At each end of a belt-driven table's bed we need a piece that closes the bed and carries the end buffer; at the front it also tensions the belt. Take heights from the rail seats and sideways distances from the centreline. The bed is 74 mm wide at the seats, with a trough 40 mm wide and 16 mm deep, and has M4 threads 30 mm either side, 12.5 mm from its end. The carriage stops 40 mm short of the bed's end; leave it 3 mm of overrun and a 12 mm buffer with an M3 stud, at height 17. It may arrive with 12 kg at 0.5 m/s. An M4 tension screw at height 3, 2 mm off centre, pulls the idler with up to 400 N. A cover plate on the outer end has M4 clearance holes at 44.5 mm either side, height 7. From 49 mm off the centreline outwards, leave a finger 25 mm from the carriage. Quantity: 600 a year.

The stopping distances fix the length: 40 - 3 - 12 = 25 mm. I mill the block from 6061-T6 bar in four set-ups. With its threads from both ends and its tongue below, it isn't worth a die.

The upper part is 21 mm high and sits on the bed. A tongue 39.4 mm wide fills the trough to within 0.5 mm of its floor. Two M4 screws go down through the block, their heads sunk.

An arriving carriage brings 0.5 x 12 x 0.5² = 1.5 J, which the buffer takes before the block does.

The tension screw's head lies 19.5 mm deep and bears on the last 5.5 mm of metal. That keeps the screw short, and 400 N shears the seat at only about 3 MPa.

The block widens to 97 mm for the cover plate's threads, which leaves 2 mm of metal beside them. There its corners stand back 12 mm from the buffer face, 27 mm from the carriage at the end of its travel. For a finger that isn't enough: once the carriage overruns onto the buffer, only 12 + 12 = 24 mm are left, 1 mm short of the 25, and less still as the buffer gives. So I keep the whole block less than 49 mm off the centreline; at 99 mm wide it would reach 0.5 mm too far. The cover plate behind stays over 25 mm from the carriage even on a squashed buffer.

CAD program (CadQuery, mm):

```python
"""Y end block. It stays within 49 mm of the centreline, and leaves the room beyond to a finger."""

import math
import cadquery as cq

PITCH = {3: 0.5, 4: 0.7, 5: 0.8, 6: 1.0}
CLEAR = {3: 3.4, 4: 4.5, 5: 5.5, 6: 6.6, 8: 9}
COUNTERBORE = {3: 6, 4: 8, 5: 9.5, 6: 11}
SUNK = {3: 3, 4: 4.5, 5: 5.2}  # usual depth of a counterbore
DECK_L = 580
FLOOR = -16
TROUGH = 20
SEAT_OUT = 37
RAIL_Y = 30
PLATE_TOP = 21
TRAVEL = 400
OVERRUN = 3
CARRIAGE_L = 100
BUFFER_L, BUFFER_Z = 12, 17
END_X = TRAVEL / 2 + OVERRUN + CARRIAGE_L / 2 + BUFFER_L
BELT_TIP = 8
IDLER_D = 20
IDLER_Y = BELT_TIP - IDLER_D / 2  # keeps the clamped run parallel to the rails
TENSION_Z, TENSION_GRIP = 3, 5.5  # height of the tension screw, and the metal left under its head
Y_PLATE_SCREWS = [(-44.5, 7), (44.5, 7)]


def tapped(places, m, depth):
    """A blind thread, drilled three pitches deeper."""
    core, end = (m - PITCH[m]) / 2, depth + 3 * PITCH[m]
    hole = (
        cq.Workplane("XZ")
        .polyline([(0, 0), (m / 2, 0), (m / 2, -depth), (core, -depth), (core, -end), (0, -end - core * math.tan(math.radians(31)))])
        .close()
        .revolve(360, (0, 0), (0, 1))
        .val()
    )
    return places.eachpoint(lambda loc: hole.moved(loc), True)


Y_END_T = DECK_L / 2 - END_X

top = cq.Workplane("XY", origin=(0, 0, PLATE_TOP))
front = cq.Workplane("YZ")  # x = 0 is the face that carries the buffer
back = cq.Workplane("ZY", origin=(-Y_END_T, 0, 0))

# Closes the trough
tongue = cq.Workplane("XY").box(Y_END_T, 2 * TROUGH - 0.6, -FLOOR - 0.5, centered=(False, True, False)).translate((-Y_END_T, 0, FLOOR + 0.5))

result = (
    cq.Workplane("XY")
    .polyline([(-Y_END_T, 48.5), (-12, 48.5), (0, SEAT_OUT), (0, -SEAT_OUT), (-12, -48.5), (-Y_END_T, -48.5)])
    .close()
    .extrude(PLATE_TOP)
    .union(tongue)
    .copyWorkplane(top)
    .pushPoints([(-Y_END_T / 2, -RAIL_Y), (-Y_END_T / 2, RAIL_Y)])
    .cboreHole(CLEAR[4], COUNTERBORE[4], SUNK[4])
    .copyWorkplane(back)
    .pushPoints([(TENSION_Z, IDLER_Y)])
    .cboreHole(CLEAR[4], COUNTERBORE[4], Y_END_T - TENSION_GRIP)
    .cut(tapped(front.pushPoints([(0, BUFFER_Z)]), 3, 8))
    .cut(tapped(back.pushPoints([(z, y) for y, z in Y_PLATE_SCREWS]), 4, 10))
)
```
